Between a robot's bumper and its top cover there is an open strip along the flank. It needs a cover that comes off for repairs.

Measure from the drive wheel's axle line, the centre plane and the floor. The strip lies between the bumper's top at 44 mm and the top cover's edge at 75 mm. It runs from the wheel forward to the nose cover's edge, 410 mm ahead at the foot and leaning 10 degrees forward. The outside should continue the top cover, 499 mm out near the wheel and about 490 at the nose end. The wheel is 180 mm in diameter, its axle 90 mm high; no finger may fit between it and the cover. On uneven floor the wheel rises up to 9 mm from there, or drops up to 10.

A steel rail's face is 495.5 mm out, with M5 threads 130 and 290 mm ahead, 54 high. The rail ends at 44 mm height, but for a 16 mm wide tab up to 62 at each thread. Behind the cover, above the rail, frame stays 210 or 255 mm ahead leave room inward to 485 mm. Expect knocks from boots. Two a robot, 1,000 a year.

At 1,000 a year a curved strip like this pays for a mould, and ABS stands the knocks. It is some 330 mm long and 30 mm high, with a 2.5 mm wall.

The screws sit low, at 54 mm, so the upper edge would be free to bend inward under a boot. A rib behind it, at 69 mm height, stiffens that edge along its length. It is 9 mm deep and stays within the free room. At about 1.6 mm its root is thinner than the wall, to keep sink marks off the outside, and it tapers for release.

Round pads behind the two screws bear on the rail, so tightening doesn't draw the wall in. Outside, shallow 11 mm seats give the heads a flat face.

The rear end slants with the tyre, from 85 mm ahead of the axle at the foot to 98 at the top. On a level floor that leaves a gap of 6 to 9 mm, too narrow for the 12 mm standard test finger.

The wheel's rise sets the place of the foot. At 88 mm ahead of the axle, the gap there would grow to 13 mm when the wheel rises 9 mm, and a finger would fit. At 85 mm the gap stays within 11 mm, and the dropped wheel still clears the cover by 2.

The part in CadQuery (millimetres):

```python
"""Left skirt, as seen from in front of the robot. The origin lies on the floor between the drive wheels; the front is at -y."""

import math
import cadquery as cq


def tan(angle):
    return math.tan(math.radians(angle))


PANEL_WALL = 3
SKIRT_WALL = 2.5
SEAM = 0.3                                   # half of the gap between two covers
COVER_Z, SKIRT_TOP = 44.5, 75
HULL_FOOT = 44
HULL_ROWS = [                                # y, crown, shoulder x and z, flank top x and z, flank foot x
    (95, 248, 475, 229.5, 497, 213, 499),
    (0, 248.5, 480, 230, 497, 213, 499),
    (-95, 248, 475, 229.5, 497, 213, 499),
    (-190, 245.5, 460, 227.5, 497, 213, 499),
    (-285, 242, 436, 224.5, 495, 212, 499),
    (-380, 237, 405, 220, 482, 205, 495),
    (-475, 231, 372, 214.5, 457, 194, 480),
    (-570, 223, 332, 208.5, 420, 179, 452),
    (-665, 214, 288, 201, 372, 160, 412)]
SEAM_Y, SEAM_LEAN = -410, 10                 # where panel and shell meet on the flank
ARCH_R = 98
FLANK_SCREW_Z = 54
SKIRT_SCREWS_Y = (-130, -290)
SKIRT_RIB_Z, SKIRT_RIB, SKIRT_RIB_ROOT = 69, 9, 0.8
RAIL_X = 495.5


def hull(inset=0):
    """Crown, shoulder and flanks of the front half, lofted along y."""
    sections = []
    for y, crown, xu, zu, xl, zl, xf in HULL_ROWS:
        slope = math.degrees(math.atan2(zu - zl, xl - xu))
        foot = xf + (xf - xl) * HULL_FOOT / (zl - HULL_FOOT) - inset
        right = [(xu - inset * tan(slope / 2), zu - inset), (xl - inset, zl - inset * tan(45 - slope / 2)), (foot, -inset)]
        rim = right + [(-x, z) for x, z in reversed(right)]
        section = (
            cq.Workplane("XZ", origin=(0, y, 0))
            .moveTo(*rim[-1])
            .threePointArc((0, crown - inset), rim[0])
            .polyline(rim[1:-1], includeCurrent=True)
            .close()
        )
        sections.append(section.val())
    return cq.Workplane(obj=cq.Solid.makeLoft(sections))


def skirt_outline():
    """The skirt's outline from the side; its rear end follows the tyre too closely for a finger, even when the wheel rises."""
    top = SKIRT_TOP - SEAM
    seam_y = lambda z: SEAM_Y + SEAM - (z - HULL_FOOT) * tan(SEAM_LEAN)
    return (
        cq.Workplane("YZ", origin=(500, 0, 0))
        .polyline([(13 - ARCH_R, COVER_Z), (-ARCH_R, top), (seam_y(top), top), (seam_y(COVER_Z), COVER_Z)])
        .close()
        .extrude(60, both=True)
    )


def at_screws(x):
    """The places of the skirt's screws, looking outward."""
    return cq.Workplane("YZ", origin=(x, 0, 0)).pushPoints([(y, FLANK_SCREW_Z) for y in SKIRT_SCREWS_Y])


def skirt_room():
    """What lies behind a skirt, less its rib and the pads that bear on the rail."""
    room = hull(SKIRT_WALL)
    for y in SKIRT_SCREWS_Y:
        pad = cq.Solid.makeCone(7, 7.5, 2.5, cq.Vector(RAIL_X, y, FLANK_SCREW_Z), cq.Vector(1, 0, 0))
        room = room.cut(cq.Workplane(obj=pad))
    rib = (
        cq.Workplane("XZ")
        .polyline([(500, SKIRT_RIB_Z - 0.85), (460, SKIRT_RIB_Z - 0.25), (460, SKIRT_RIB_Z + 0.25), (500, SKIRT_RIB_Z + 0.85)])
        .close()
        .extrude(800, both=True)
        .cut(hull(SKIRT_WALL + SKIRT_RIB))
        .intersect(skirt_outline())
    )
    return (
        room
        .cut(rib)
        .edges(cq.selectors.BoxSelector((490, -300, SKIRT_RIB_Z - 1), (500, -200, SKIRT_RIB_Z + 1)))
        .fillet(SKIRT_RIB_ROOT)
    )


def make_right_skirt():
    screw_holes = at_screws(RAIL_X - 2).circle(5.5 / 2).extrude(12)
    head_seats = at_screws(RAIL_X + PANEL_WALL).circle(11 / 2).extrude(5)
    return (
        hull()
        .intersect(skirt_outline())
        .cut(skirt_room())
        .cut(screw_holes)
        .cut(head_seats)
    )


result = make_right_skirt().mirror("YZ")
```
